An automatic station changes the traction battery of a driverless vehicle. Its hook drops in from above and draws the steel battery tray out sideways. The tray needs something for the hook to hold.

Datum: the outer face of the tray's end wall, its middle, and the tray's underside.
- The hook's tongue is 90 wide and 18 thick, and may arrive 12 to either side.
- It takes hold 48 above the underside.
- The battery bay's frame is 62 out from the wall; the part should end inside it.
- The battery weighs 390 kg and slides on polyethylene. With the contacts' drag the pull is 1.2 kN; the same force pushes it home.
- Live poles stand 430 above the underside, so the steel hook must stay well away from them.
- The wall is steel and can be welded.
- Its top edge is flanged 28 outward, 456 above the underside, and carries the battery's lid.
- One per tray, 20 a year.

A level plate with a slot gives a hook from above the simplest target. I laser-cut it from 10 mm S235 and weld its 160 mm long inner edge to the wall, 48 mm above the underside. The hook then works far below the poles, and the pull acts close to the sliding face.

The wall's top flange covers the inner 16 mm of the slot and leaves 10 mm open from above, too little for the 18 mm tongue. So the hook can't come straight down past the tray: the station must reach in from the side beneath the flange, where 398 mm of height is free above the plate, and lower the tongue from there.

The slot is 120 × 26 mm. A 90 mm tongue that arrives 12 mm off centre needs 114 mm, and 18 mm of thickness has 8 mm of play.

The plate reaches out 50 mm, which ends 12 mm inside the bay's frame. This leaves a bar 12 mm wide outside the slot, and that bar takes the pull. Taken as a free beam, it sees 1,200 N × 120 / 4 = 36 N m, or 150 MPa on 240 mm³; its built-in ends halve that. The outer corners are rounded to 12 mm, so that nothing catches as the tray passes the bay's mouth.

The part in build123d (millimetres):

```python
"""Tray eye. The station's hook drops into it, outside the wall and 350 below the poles.

Drawn from the vehicle's datum, with x outward: the wall's outer face lies at x = 395.6, its middle at y = 544 and the tray's underside at z = 532.
"""

from build123d import *

TRAY_Y = 544
TRAY_T = 4
CELL = (65, 198, 402)
CELLS_IN_ROW = 12
CELL_PITCH = CELL[0] + 0.1
TRAY_END_X = CELLS_IN_ROW * CELL_PITCH / 2 + 1
EYE_Z, EYE_T, EYE_SIZE, EYE_SLOT = 580, 10, (50, 160), (26, 120)  # for the changing station's hook
CUT = Mode.SUBTRACT


def window(x0, x1, y0, y1, r=0, mode=Mode.ADD):
    with Locations(((x0 + x1) / 2, (y0 + y1) / 2)):
        RectangleRounded(abs(x1 - x0), abs(y1 - y0), r, mode=mode) if r else Rectangle(abs(x1 - x0), abs(y1 - y0), mode=mode)


x, (reach, wide), (slot, long) = TRAY_END_X + TRAY_T, EYE_SIZE, EYE_SLOT
with BuildPart() as eye:
    with BuildSketch(Plane.XY.offset(EYE_Z)) as plan:
        window(x, x + reach, TRAY_Y - wide / 2, TRAY_Y + wide / 2)
        fillet(plan.vertices().group_by(Axis.X)[-1], 12)
        with Locations((x + reach / 2, TRAY_Y)):
            RectangleRounded(slot, long, 8, mode=CUT)
    extrude(amount=EYE_T)

result = eye.part
```
